The frame is the middle of a servo motor's body: it holds the steel stator, takes its heat away and joins two end covers. Depths count from its front face, angles from the top, counter-clockwise as seen from the front; it is 62 long.

- Stator: 120.1 across, 50 long, front end at depth 5.5, inserted from the rear. Peak torque 23.3 N m, which must also hold at 104 °C. About 140 W of heat.
- A round key, 4 × 10, centred at radius 58.8, 195° from the top, clocks the stator from its rear end.
- Front cover: spigot 118.93, 5.2 long. Rear cover: spigot 121.93, 5.2 long. Both are 130 square and sealed by O-rings in their spigots.
- Each cover has four M6 screws at radius 66.5, 60° from the top and every 90°, reaching up to 14.4 into the frame.
- A dowel pin, 3 × 6, in each end face clocks the cover. It stands out 2.1 and lies 55.5 below the axis and 35 to the right, as seen from the front.
- Outside: flush with the covers.

We need 12,000 a year.

One section runs through the whole length, so the frame is sawn from a 6063-T6 extrusion and bored. The tube's wall is 3 mm; eight ribs reach out to the 130 square, and four of them take the screws.

The bore steps from 119 to 120 to 122, so the stator enters from the rear and stops on a 0.5 mm shoulder. Heated to 160 °C, the bore grows by about 0.39 and slips over the stator with 0.29 to spare. The 0.1 interference is lost near 95 °C, below the working limit. Two bands, 16 wide and 0.15 deep, therefore hold epoxy that carries the torque when hot.

Grooves in the ribs add surface. Over the screws they are only 2.2 deep and leave 2.2 of metal; the 5 mm depth of the other ribs would break into the threads.

CAD program (CadQuery, mm):

```python
"""Frame. Its front face lies at z = 0 and depths run toward -z; x points to the top, and angles count from x toward y.

FRAME_Z, HOUSING_Z and the stack's stations count from the motor's mounting face, 18 in front of the frame.
The flange is the front cover, the housing the rear one.
"""

import math
import cadquery as cq

LEAD_IN = 0.5
PITCH = {2: 0.4, 2.5: 0.45, 3: 0.5, 4: 0.7, 5: 0.8, 6: 1, 12: 1}
SQUARE = 130
FLANGE_T = 12
COLLAR_L = 6
FRAME_D, FRAME_BORE, FRAME_L = 126, 120, 62
FRAME_Z = -FLANGE_T - COLLAR_L
HOUSING_Z = FRAME_Z - FRAME_L
RIB_AT, RIB_W, RIB_ROOT = 32.5, 13, 48
GROOVE_W, GROOVE_PITCH, SHALLOW, DEEP = 3.2, 5.4, 2.2, 5
TIE_R, TIE_ANGLE, TIE_THREAD, TIE_DRILL = 66.5, 60, 17, 21
DOWEL_AT, DOWEL_D, DOWEL_L, DOWEL_OUT, DOWEL_PILOT = (-55.5, -35), 3, 6, 2.1, 2.8  # m6 pins in reamed holes
FRONT_MOUTH, REAR_MOUTH, MOUTH_L = 119, 122, 5.5  # the end shields' seats; the step behind the front one stops the stator
STATOR_KEY, STATOR_KEY_R, STATOR_KEY_ANGLE = (4, 10), 58.8, 195  # a round key between stator and frame
STACK_L = 50
STACK_Z = FRAME_Z - MOUTH_L
STACK_END, STACK_MIDDLE = STACK_Z - STACK_L, STACK_Z - STACK_L / 2
BOND_W, BOND_LAND, BOND_DEPTH, BOND_RAMP = 16, 6, 0.15, 1  # two bands in the frame's bore for filled class F epoxy, cured at 120 C with the potting
RELIEF_W = 1.5
RELIEF_DEPTH = 0.25
QUARTERS = (0, 90, 180, 270)


def polar(radius, angle):
    return radius * math.cos(math.radians(angle)), radius * math.sin(math.radians(angle))


def revolved(points):
    """The solid turned about z from corners (r, z)."""
    return cq.Workplane("XZ").polyline(points).close().revolve(360, (0, 0, 0), (0, 1, 0))


def pinwheel(angle):
    return [angle + q for q in QUARTERS]


def tapped_hole(d, thread, drilled):
    """A blind tapped hole from z = 0 down, with the drill's point."""
    core = (d - PITCH[d]) / 2
    point = core * math.tan(math.radians(20))
    return revolved([(0, 0), (d / 2, 0), (d / 2, -thread), (core, -thread), (core, -drilled), (0, -drilled - point)])


def rib_pair():
    """The two grooved ribs on the +x side; the grooves are shallow over the screws."""
    ribs = (
        cq.Workplane("XY")
        .pushPoints([((RIB_ROOT + SQUARE / 2) / 2, side * RIB_AT) for side in (-1, 1)])
        .rect(SQUARE / 2 - RIB_ROOT, RIB_W)
        .extrude(-FRAME_L)
    )
    for side, depth in ((-1, SHALLOW), (1, DEEP)):
        grooves = (
            cq.Workplane("XY")
            .pushPoints([(SQUARE / 2, side * RIB_AT + k * GROOVE_PITCH / 2) for k in (-1, 1)])
            .rect(2 * depth, GROOVE_W)
            .extrude(-FRAME_L)
            .edges("|Z")
            .fillet(1)
        )
        ribs = ribs.cut(grooves)
    return ribs.edges("|Z").edges(">X").fillet(0.4)


def at_rib_foot(edge):
    """Whether an upright edge lies where a rib meets the tube."""
    c = edge.Center()
    return abs(math.hypot(c.x, c.y) - FRAME_D / 2) < 0.01 and min(abs(c.x), abs(c.y)) > 1


def frame_bore():
    """Corners of the frame's inside from the rear: the housing's seat, the stator's with its glue bands, relief and shoulder, the flange's."""
    rear, bore, front, step = REAR_MOUTH / 2, FRAME_BORE / 2, FRONT_MOUTH / 2, MOUTH_L - FRAME_L
    band = [(bore, 0), (bore + BOND_DEPTH, BOND_RAMP), (bore + BOND_DEPTH, BOND_W - BOND_RAMP), (bore, BOND_W)]
    bands = [(r, STACK_MIDDLE - FRAME_Z + start + along) for start in (-BOND_LAND / 2 - BOND_W, BOND_LAND / 2) for r, along in band]
    return [(rear + LEAD_IN, -FRAME_L), (rear, LEAD_IN - FRAME_L), (rear, step), (bore + LEAD_IN, step), (bore, step + LEAD_IN), *bands,
            (bore, -MOUTH_L - RELIEF_W), (bore + RELIEF_DEPTH, -MOUTH_L - 0.5), (bore + RELIEF_DEPTH, -MOUTH_L), (front, -MOUTH_L),
            (front, -LEAD_IN), (front + LEAD_IN, 0)]


KEY_GROOVE_L = STACK_END - HOUSING_Z + STATOR_KEY[1] + 0.3

# A tube with two grooved ribs on each side
frame = cq.Workplane("XY").circle(FRAME_D / 2).extrude(-FRAME_L)
ribs = rib_pair()
for q in QUARTERS:
    frame = frame.union(ribs.rotate((0, 0, 0), (0, 0, 1), q))
frame = frame.edges("|Z").filter(at_rib_foot).fillet(0.8)

frame = frame.cut(revolved([(0, -FRAME_L), *frame_bore(), (0, 0)]))

key_groove = (
    cq.Workplane("XY", origin=(0, 0, -FRAME_L))
    .pushPoints([polar(STATOR_KEY_R, STATOR_KEY_ANGLE)])
    .circle(STATOR_KEY[0] / 2)
    .extrude(KEY_GROOVE_L)
)
frame = frame.cut(key_groove)

# The same tie and dowel holes in both ends
tie_hole = tapped_hole(6, TIE_THREAD, TIE_DRILL)
dowel_hole = (
    cq.Workplane("XY")
    .circle(DOWEL_D / 2)
    .extrude(DOWEL_OUT - DOWEL_L)
    .union(cq.Workplane("XY").circle(DOWEL_PILOT / 2).extrude(-DOWEL_L))
)
holes = [tie_hole.translate((*polar(TIE_R, a), 0)) for a in pinwheel(TIE_ANGLE)]
holes.append(dowel_hole.translate((*DOWEL_AT, 0)))
for hole in holes:
    frame = frame.cut(hole).cut(hole.mirror("XY", (0, 0, -FRAME_L / 2)))

result = frame
```
